- Holds an ultrasonic sensor that looks across a toy car lane, at cars 40 mm high; 20 a year.
- Datum: foot of the lane-side face, x towards the lane, y along it, z up, mm. The bracket lies at negative x.
- Sensor: board 45 x 20 x 1.6, corner holes 40 x 16 apart (1.6 mm screws). In front: two cans 16 across, 12 long, 26 apart; a crystal 11.4 x 4.7, centred 7.5 above the middle; solder tails 1 long, 8.5 below it.
- Behind it, four pins point down, 5.5 from the board's front. Their plug is 12.6 x 2.5 x 14, starts 10.5 below the middle and lies off centre by 1.27, towards -y; it must not fit turned round.
- Base: M2 T-nut barrels, 3.1 across and 1 proud, at (-10.5, ±15.5); wire hole, 13 across, at (-10.5, 0).
- A boom sweeps past at y = -26.7.
- A car may bump the top with 10 N.

The sensor's middle goes 34 mm up: level with a car's upper half, and high enough for the plug to end 4.5 mm above a 5 mm floor. The plate is 3 mm thick, 47 mm long and 44 mm high, so it ends 3.2 mm short of the boom.

The cans pass through 16.6 mm holes, chamfered behind, and locate the sensor; two screws at opposite corners hold it. A notch in the top edge clears the crystal and a shallow relief clears the solder tails.

Two ribs leave 13.4 mm for the plug. Turned round, it shifts 2.5 mm sideways and meets one. A 14 mm hole in the floor takes the wires down.

Between the cans and beside them 13.8 mm of plate remains. A bump at the top gives 10 x 10 / 20.7 mm3 = 5 MPa there. The part is PLA, printed on its plate, so it bends along the layers and the can holes come out round. Gussets join plate and floor.

The model, in FreeCAD:

```python
"""Sensor bracket. The plate's outer face is x = 0 and looks across the lane."""

import FreeCAD as App
import Part
from FreeCAD import Vector

M16_CLEAR = 2
M2_CLEAR = 2.4
LEAD_IN = 0.4
EDGE_BREAK = 0.3
M2_BARREL_D = 3.1
RECESS_PLAY, RECESS_DEPTH = 0.4, 1.3
SENSOR_W = 20
SENSOR_HOLES = (40, 16)
CAN_D = 16
CAN_PITCH = 26
CAN_PLAY = 0.6
SENSOR_PIN_Z = -8.5
BRACKET_W, BRACKET_L, BRACKET_H, PLATE_T = 21, 47, 44, 3
FLOOR_T, RIM_H, GUSSET_T, FLOOR_HOLE_D, BRACKET_PITCH = 5, 7.4, 2.5, 14, 31
CRYSTAL_L, CRYSTAL_W, CRYSTAL_Z, CRYSTAL_PLAY = 11.4, 4.7, 7.5, 0.35  # over the base of an HC-49/S
NOTCH_W, NOTCH_R = CRYSTAL_L + 2 * CRYSTAL_PLAY, CRYSTAL_W / 2 + CRYSTAL_PLAY
NOTCH_H = SENSOR_W / 2 - CRYSTAL_Z + NOTCH_R
RIB_T, RIB_D, RIB_PITCH, WIRE_GAP_W = 2.4, 6, 15.8, 12
LEDGE_GAP = 0.4
RELIEF_H = 3
RELIEF_DEPTH = 1.4
SENSOR_H = BRACKET_H - SENSOR_W / 2
PITCH = 2.54
SENSOR_PLUG_Y = -PITCH / 2


def row(ways, pitch, at=(0, 0)):
    """Points evenly spaced along x about a centre."""
    return [(at[0] + (k - (ways - 1) / 2) * pitch, at[1]) for k in range(ways)]


def corners(length, width):
    return [(i * length / 2, j * width / 2) for j in (-1, 1) for i in (-1, 1)]


SENSOR_SCREWS = corners(*SENSOR_HOLES)[1:3]
BRACKET_HOLES = [(-BRACKET_W / 2, side * BRACKET_PITCH / 2) for side in (-1, 1)]


def polygon_face(points):
    return Part.Face(Part.makePolygon(points + points[:1]))


def side_profile(points, width):
    """A profile in x and z, extruded to a width centred on y = 0."""
    face = polygon_face([Vector(x, -width / 2, z) for x, z in points])
    return face.extrude(Vector(0, width, 0))


def fixing_hole(hole_d, barrel_d, height):
    """A screw's hole with a chamfered mouth, and under it a recess that drops over the T-nut's barrel"""
    hole, recess = hole_d / 2, (barrel_d + RECESS_PLAY) / 2
    points = [(0, 0), (recess + EDGE_BREAK, 0), (recess, EDGE_BREAK), (recess, RECESS_DEPTH), (hole, RECESS_DEPTH),
              (hole, height - EDGE_BREAK), (hole + EDGE_BREAK, height), (0, height)]
    face = polygon_face([Vector(x, 0, z) for x, z in points])
    return face.revolve(Vector(0, 0, 0), Vector(0, 0, 1), 360)


ledge, rim_x = BRACKET_H - SENSOR_W - LEDGE_GAP, PLATE_T - BRACKET_W
hole = fixing_hole(M2_CLEAR, M2_BARREL_D, FLOOR_T)

bracket = side_profile([(0, 0), (0, BRACKET_H), (-PLATE_T, BRACKET_H), (-PLATE_T, ledge), (-BRACKET_W, RIM_H),
                        (-BRACKET_W, 0)], BRACKET_L)
# between the gussets; the floor rises to the rim at 45 degrees
bracket = bracket.cut(side_profile([(-PLATE_T, FLOOR_T), (-PLATE_T, ledge), (-BRACKET_W, ledge), (-BRACKET_W, RIM_H),
                                    (rim_x, RIM_H), (rim_x + RIM_H - FLOOR_T, FLOOR_T)], BRACKET_L - 2 * GUSSET_T))

ribs = []  # they key the plug: turned round, it meets one, and the sensor can't go home
for side in (-1, 1):
    y = SENSOR_PLUG_Y + side * RIB_PITCH / 2
    tip = -PLATE_T - RIB_D
    rib = polygon_face([
        Vector(-PLATE_T, y - RIB_T / 2, 0),
        Vector(-PLATE_T, y + RIB_T / 2, 0),
        Vector(tip + EDGE_BREAK, y + RIB_T / 2, 0),
        Vector(tip, y + RIB_T / 2 - EDGE_BREAK, 0),
        Vector(tip, y - RIB_T / 2 + EDGE_BREAK, 0),
        Vector(tip + EDGE_BREAK, y - RIB_T / 2, 0),
    ])
    ribs.append(rib.extrude(Vector(0, 0, ledge)))
bracket = bracket.multiFuse(ribs).removeSplitter()

can_r = (CAN_D + CAN_PLAY) / 2
for y, z in row(2, CAN_PITCH, (0, SENSOR_H)):  # HC-SR04 cans
    centre = Vector(-PLATE_T, y, z)
    bracket = bracket.cut(Part.makeCylinder(can_r, PLATE_T, centre, Vector(1, 0, 0)))
    bracket = bracket.cut(Part.makeCone(can_r + LEAD_IN, can_r, LEAD_IN, centre, Vector(1, 0, 0)))
for y, z in SENSOR_SCREWS:  # two of its corner holes
    bracket = bracket.cut(Part.makeCylinder(M16_CLEAR / 2, PLATE_T, Vector(-PLATE_T, y, SENSOR_H + z), Vector(1, 0, 0)))
notch = Part.makeBox(PLATE_T, NOTCH_W, 2 * NOTCH_H, Vector(-PLATE_T, -NOTCH_W / 2, BRACKET_H - NOTCH_H))  # its crystal
notch = notch.makeFillet(NOTCH_R, [e for e in notch.Edges if e.BoundBox.XLength > PLATE_T / 2
                                   and e.BoundBox.YLength < 0.01 and e.BoundBox.ZLength < 0.01])
bracket = bracket.cut(notch)

# relief for its soldered pins
bracket = bracket.cut(Part.makeBox(RELIEF_DEPTH, NOTCH_W, RELIEF_H,
                                   Vector(-PLATE_T, -NOTCH_W / 2, SENSOR_H + SENSOR_PIN_Z - RELIEF_H / 2)))

floor_hole = Part.makeCylinder(FLOOR_HOLE_D / 2, FLOOR_T, Vector(-BRACKET_W / 2, 0, 0))
wire_gap = Part.makeBox(BRACKET_W / 2, WIRE_GAP_W, FLOOR_T, Vector(-BRACKET_W, -WIRE_GAP_W / 2, 0))  # runs out under the rim
bracket = bracket.cut(floor_hole.fuse(wire_gap).removeSplitter())

for x, y in BRACKET_HOLES:
    bracket = bracket.cut(hole.translated(Vector(x, y, 0)))
bracket = bracket.cut(Part.makeBox(RIM_H - FLOOR_T, WIRE_GAP_W, RIM_H - FLOOR_T, Vector(rim_x, -WIRE_GAP_W / 2, FLOOR_T)))

result = bracket.removeSplitter()
Part.show(result)
```
